A laser scanner looks out of a slot in a robot's nose. Line the slot behind and above; 400 a year. Datum: floor midway between the drive wheels, x forward, y left, in mm.
- The skin, 1,020 × 720 with R110 corners, is open from height 88 to 138.
- The slot's floor, a separate 2 mm sheet at height 86 to 88, is stitch-welded to the front of the hood's wall.
- The scanner, 80 × 80, stands at x 462 up to height 149, on a foot 80 × 126. Both lift straight out.
- The base plate's top is at 48, with M5 threads at (398, ±90).
- A pivot seat, 84 wide, ends at x 385; the hood is lowered in 11.5 further back than it finally stands, and comes forward while still 35 up, above two ribs at y ±45 to ±50 that reach x 384 and height 66.
- Caster wheels sweep 75 round (345, ±250), up to height 75 near the hood.
- Two M4 posts for an electronics tray stand on top at (442, ±85).
- The slot also holds an M16 service socket and a 40 mm speaker, screwed on a 33 mm square.
- The bumper's lead and the scanner's two, 4 mm each, pass side by side at y −70, height 70.

One sheet can be foot, back wall and roof: a Z of 2 mm DC01, laser-cut and bent twice. It is powder-coated black once the slot's floor is welded on.

The wall's front face stands at x 412, which leaves 10 mm behind the scanner. The roof's underside is at height 138, level with the slot's top, and follows the skin, 3 mm inside its outer face. The scanner is taller than the slot, so the roof has a notch 132 mm wide, open to the front. That gives its foot 3 mm each side on the way out.

Outside y ±130 the wall is cut away up to height 84, so the casters swing freely. The middle of the foot is cut out over 96 mm to pass the pivot seat; the two pieces left take the M5 screws.

Socket and speaker sit in the back wall at y 150 and −150, height 113, clear of the scanner. Seven 6 mm holes let the sound out. A 20 mm hole takes the grommet for the three leads.

The part in CadQuery (millimetres):

```python
"""Scanner hood."""

import math
import cadquery as cq

LENGTH, WIDTH, CORNER_R = 1020, 720, 110
BOW = 12  # the ends are bowed, and leave the corners at this angle
CLEARANCE = 36
SKIRT_T = 2
ROLL_FLAT = 4  # a short flat between two rolled radii
SLOT_X = 412
SLOT_Z = (88, 138)
BUMPER_LEAD_Y = -70
BASE_T = 12
BASE_TOP = CLEARANCE + BASE_T
HOOD_T, HOOD_Y, HOOD_LEG_Y, HOOD_SCREW, HOOD_PORT_Z = 2, 347, 130, (398, 90), 70
SEAT = (84, 80, 15)
TRAY_POST = (442, 85)
SCANNER_X = 462
SCANNER_BASE = (80, 126, 6)
SCANNER_GAP = 3
SPEAKER_Y, SPEAKER_HOLES, SERVICE_Y, SERVICE_HOLE = -150, 33, 150, 16.2
CLEAR = {3: 3.4, 4: 4.5, 5: 5.5, 6: 6.6, 8: 9, 10: 11}


def sind(a):
    return math.sin(math.radians(a))


def cosd(a):
    return math.cos(math.radians(a))


def polar(r, a, x=0, y=0):
    return x + r * cosd(a), y + r * sind(a)


def pair(x, y):
    return [(x, y), (x, -y)]


def bow_radius(flat=ROLL_FLAT):
    return (WIDTH / 2 - CORNER_R - flat * cosd(BOW)) / sind(BOW) + CORNER_R


def bent_strip(t):
    """The upright wall with its foot and top flange, bent with an inside radius of its thickness."""
    back, front = SLOT_X - t, SLOT_X
    foot, top = BASE_TOP, SLOT_Z[1] + t
    start, end = HOOD_SCREW[0] - 8, SLOT_X + 6
    return (
        cq.Workplane("XZ")
        .moveTo(start, foot)
        .lineTo(front - 2 * t, foot)
        .tangentArcPoint((front, foot + 2 * t), relative=False)
        .lineTo(front, top - 2 * t)
        .tangentArcPoint((front + t, top - t), relative=False)
        .lineTo(end, top - t)
        .lineTo(end, top)
        .lineTo(back + 2 * t, top)
        .tangentArcPoint((back, top - 2 * t), relative=False)
        .lineTo(back, foot + 2 * t)
        .tangentArcPoint((back - t, foot + t), relative=False)
        .lineTo(start, foot + t)
        .close()
        .extrude(HOOD_Y, both=True)
    )


def slot_plate(z, back, t):
    """The part of the body's outline that lies ahead of the scanner slot's back wall."""
    inset = SKIRT_T + 1
    r, bow_r, cy = CORNER_R - inset, bow_radius() - inset, WIDTH / 2 - CORNER_R
    nose = LENGTH / 2 - inset
    bow_x, bow_y = polar(bow_r, BOW, nose - bow_r)
    cx = bow_x - ROLL_FLAT * sind(BOW) - r * cosd(BOW)
    (x0, y0), (x1, y1), (x2, y2) = [polar(r, a, cx, cy) for a in (BOW, 45, 90)]
    outline = (
        cq.Workplane("XY", origin=(0, 0, z))
        .moveTo(x2, -y2)
        .threePointArc((x1, -y1), (x0, -y0))
        .lineTo(bow_x, -bow_y)
        .threePointArc((nose, 0), (bow_x, bow_y))
        .lineTo(x0, y0)
        .threePointArc((x1, y1), (x2, y2))
        .close()
        .extrude(t)
    )
    ahead = cq.Workplane("XY", origin=(back, 0, z)).box(LENGTH, 2 * HOOD_Y, t, centered=(False, True, False))
    return outline.intersect(ahead)


def window(x, y, z, w, h, t, radius):
    return (
        cq.Workplane("XY", origin=(x, y, z))
        .box(w, h, t, centered=(True, True, False))
        .edges("|Z")
        .fillet(radius)
    )


def scanner_notch(t):
    """The way up for the scanner on its base; it is open to the front."""
    w, h = [size + 2 * SCANNER_GAP for size in SCANNER_BASE[:2]]
    return window(SCANNER_X + w / 2, 0, SLOT_Z[1], 2 * w, h, t, 6)


def make_scanner_hood():
    t, mid_z = HOOD_T, sum(SLOT_Z) / 2
    hood = bent_strip(t).union(slot_plate(SLOT_Z[1], SLOT_X + 6, t))

    # room for the casters to swing
    caster_room = (
        cq.Workplane("YZ", origin=(SLOT_X + 1, 0, SLOT_Z[0] - 54))
        .pushPoints([(HOOD_LEG_Y + 150, 0), (-HOOD_LEG_Y - 150, 0)])
        .rect(300, 100)
        .extrude(-40)
        .edges("|X")
        .fillet(6)
    )
    hood = hood.cut(caster_room).cut(scanner_notch(t))
    hood = hood.cut(window(HOOD_SCREW[0] - 8, 0, BASE_TOP, 24, SEAT[0] + 12, t, 4))  # it goes in past the front beam's seat

    wall = cq.Workplane("YZ", origin=(SLOT_X, 0, 0))
    speaker = cq.Workplane("YZ", origin=(SLOT_X, SPEAKER_Y, mid_z))
    foot = cq.Workplane("XY", origin=(0, 0, BASE_TOP + t))
    top = cq.Workplane("XY", origin=(0, 0, SLOT_Z[1] + t))
    hood = hood.copyWorkplane(wall).pushPoints([(SERVICE_Y, mid_z)]).hole(SERVICE_HOLE, t)
    hood = hood.copyWorkplane(foot).pushPoints(pair(*HOOD_SCREW)).hole(CLEAR[5], t)
    hood = hood.copyWorkplane(top).pushPoints(pair(*TRAY_POST)).hole(CLEAR[4], t)
    hood = hood.copyWorkplane(wall).pushPoints([(BUMPER_LEAD_Y, HOOD_PORT_Z)]).hole(20, t)
    hood = hood.copyWorkplane(speaker).pushPoints([(0, 0)]).hole(6, t)
    hood = hood.copyWorkplane(speaker).polarArray(9, 0, 360, 6).hole(6, t)
    hood = hood.copyWorkplane(speaker).rarray(SPEAKER_HOLES, SPEAKER_HOLES, 2, 2).hole(CLEAR[3], t)
    return hood


result = make_scanner_hood()
```
